One friction face of a small holding brake is fixed, and this is the part that provides it. Take its rubbing face as zero.

A disc presses on it with 126 N over a ring of 41 to 49.5 mm diameter and puts up to 1 N m on it. On that same face, outside the disc, stand three posts, 5.5 mm across, at radius 28 mm (90°, 210°, 330°); M3 screws run through them into the brake's body. The disc's collar, up to 33 mm across, passes through the middle and turns. At radius 29, 15°, a rubber bush with a 4.3 mm neck guides two leads past; it must go in from the side, with the leads already in it.

The housing bore is 67 mm. On the far side the motor's windings begin about 5.5 mm from the rubbing face, and the screw heads need 2.4 mm of whatever is left. 6000 a year.

The plate has to stay flat between three supports. Taken as a ring 15 mm wide, of 25 mm mean radius, that rests on the posts, with the 126 N spread round it at radius 22.7, 2.3 mm of steel sees under 20 MPa at the screw holes and about 25 MPa at the notch, where 9.5 mm of width is left. It sags by about 0.013 mm, small beside an air gap of tenths. With heads of 2.4, about 0.8 mm or more stays free before the windings.

It is a 65 mm disc in a 67 bore. Its own bore of 35 gives the turning collar 1 mm a side and lies well inside the friction ring. Three holes of 3.4 take the screws, which also carry the torque: 1 N m at radius 28 is 12 N each. The bush is pushed into a notch 4 wide, 0.3 less than its neck so that it grips, and open at the rim, so the leads need not be threaded through a hole.

DC01 strip is pierced and blanked, then ground on both faces for flatness, and zinc plated.

The model, in build123d:

```python
"""Brake plate. The rubbing face is the upper one, at z = BRAKE_PLATE_T; the screw heads bear on the face at z = 0."""

import math
from build123d import *

M3_CLEAR = 3.4
BRAKE_D = 65
BRAKE_R = 28
SPACER_ANGLE = 90
WIRE_ANGLE = 15
WIRE_R = 29
WIRE_SLOT_W = 4
BRAKE_PLATE_T = 2.3
BRAKE_PLATE_BORE = 35


def notched_disc(notches):
    """The plate's outline; each notch is (angle, radius at which its round inner end is centred, width)."""
    with BuildSketch() as disc:
        Circle(BRAKE_D / 2)
        for angle, r, width in notches:
            with PolarLocations(r + BRAKE_R / 2, 1, angle):
                SlotCenterToCenter(BRAKE_R, width, mode=Mode.SUBTRACT)
        fillet([v for v in disc.vertices() if math.hypot(v.X, v.Y) > BRAKE_D / 2 - 1e-3 and abs(v.Y) > 1e-3], 1.8)
    return disc.sketch


with BuildPart() as plate:
    extrude(notched_disc([(WIRE_ANGLE, WIRE_R, WIRE_SLOT_W)]), amount=BRAKE_PLATE_T)
    Hole(BRAKE_PLATE_BORE / 2)
    with PolarLocations(BRAKE_R, 3, SPACER_ANGLE):
        Hole(M3_CLEAR / 2)

result = plate.part
```
